This case holds a paint atomizer's high-voltage unit, potted in, and screws into place. Datum: the rear face of the collar floor that it screws into, forwards positive.

The collar has an M32 x 1.5 thread from 0 to 15. Beyond it the case lies in a 28 mm bore that ends at 114. Behind, five 18 mm rods on radius 27 surround it, with room to −54; the tool reaches between them.

Inside go a circuit board, 150 x 23 x 1.6 mm, whose rear 37 mm is 29 mm wide and carries a transformer, and the epoxy round them. The transformer's core is 25.6 x 25 x 7.2 mm; its winding, 17 mm thick, hangs through the board, and its pin bars make it 31.1 mm long. A brass terminal, 8 mm across, ends in a 5.4 mm pin that must meet a 5 mm spring at 109. A 4 mm lead leaves rearwards.

The rear is below 100 V, the front at 60 kV; 300 a year.

Acetal insulates and threads well, and a case of one axis is a plain turning job.

The board's shape sets the inside. A bay of 31 mm, 42 deep, takes the wide end with the transformer; a 24 mm bore runs on to 156 mm from the rear for the rest. An 8 mm floor closes the charged end, with a 5.5 mm hole for the pin and spring. Apart from that hole, the case is open only at the low-voltage end, where the resin is poured.

Outside, the head is 35 mm across, half a millimetre inside the rods. The M32 thread sits ahead of the bay, where the narrow bore leaves enough wall for it. The front part is 27.8 mm, to slide into the 28 mm bore with a 1.9 mm wall.

Epoxy hardly sticks to acetal, so a groove 1 mm larger in diameter near the mouth locks the resin in. Two notches in the rim, 3.2 mm wide, take a key that passes between the rods.

The model, in FreeCAD:

```python
"""Cascade case. z = 0 is its rear face, 51 mm behind the brief's datum, and z runs forwards. Names in _AT are distances from the atomizer's mounting face."""

import FreeCAD as App
import Part
from FreeCAD import Vector

SLIP = 0.1  # taken off a spigot
EDGE = 0.4
RELIEF_W = {0.5: 1.3, 0.75: 1.5, 1: 2, 1.5: 2.5}  # thread reliefs, by pitch
RELIEF_UNDER = {0.5: 0.8, 0.75: 1.2, 1: 1.4, 1.5: 2.2}  # on the diameter
SPRING_HOLE = 5.5
CASCADE_D = 28
CASCADE_AT = 77
CASCADE_L = 164
CASCADE_BORE, CASCADE_DEEP, CASCADE_HEAD_D, CASCADE_NOTCH = 24, 156, 35, (3.2, 2)  # a key reaches two notches in the rim from between the rods
BAY_D = 31
BAY_DEEP = 42
NECK_FACE_AT = 143
FLOOR_AT = 128
CASCADE_THREAD = (32, 1.5)


def broken(section):
    """A section's corners as points on the XZ plane, from (diameter, z, chamfer if any)."""
    spots, path = [Vector(p[0] / 2, 0, p[1]) for p in section], []
    for k, (here, point) in enumerate(zip(spots, section)):
        if len(point) > 2:
            size = point[2]
            back, on = (spots[k - 1] - here).normalize(), (spots[(k + 1) % len(spots)] - here).normalize()
            path += [here + back * size, here + on * size]
        else:
            path.append(here)
    return path


def turned(section):
    path = broken(section)
    half = Part.Face(Part.makePolygon(path + path[:1]))
    return half.revolve(Vector(0, 0, 0), Vector(0, 0, 1), 360)


def groove(mouth, root, z0, z1):
    mouth += 0.2 if mouth > root else -0.2
    return turned([(root, z0), (mouth, z0), (mouth, z1), (root, z1)])


CASE_HEAD_Z, CASE_NECK_Z = FLOOR_AT - CASCADE_AT, NECK_FACE_AT - CASCADE_AT - 0.5
CASCADE_CASE = [
    (BAY_D, 0, EDGE), (CASCADE_HEAD_D, 0, EDGE), (CASCADE_HEAD_D, CASE_HEAD_Z), (CASCADE_THREAD[0], CASE_HEAD_Z), (CASCADE_THREAD[0], CASE_NECK_Z, 1),
    (CASCADE_D - 2 * SLIP, CASE_NECK_Z), (CASCADE_D - 2 * SLIP, CASCADE_L, 1), (SPRING_HOLE, CASCADE_L), (SPRING_HOLE, CASCADE_DEEP), (CASCADE_BORE, CASCADE_DEEP),
    (CASCADE_BORE, BAY_DEEP, 1), (BAY_D, BAY_DEEP),
]
thread_d, pitch = CASCADE_THREAD
CASE_RELIEF = (thread_d, thread_d - RELIEF_UNDER[pitch], CASE_HEAD_Z, CASE_HEAD_Z + RELIEF_W[pitch])
POTTING_KEY = (BAY_D, BAY_D + 1, 4, 7)  # the resin keys into this groove

case = turned(CASCADE_CASE)
case = case.cut(groove(*CASE_RELIEF)).cut(groove(*POTTING_KEY))

notch_w, notch_deep = CASCADE_NOTCH
reach = CASCADE_HEAD_D / 2 + notch_w
case = case.cut(Part.makeBox(2 * reach, notch_w, notch_deep, Vector(-reach, -notch_w / 2, 0)))

result = case.removeSplitter()
Part.show(result)
```
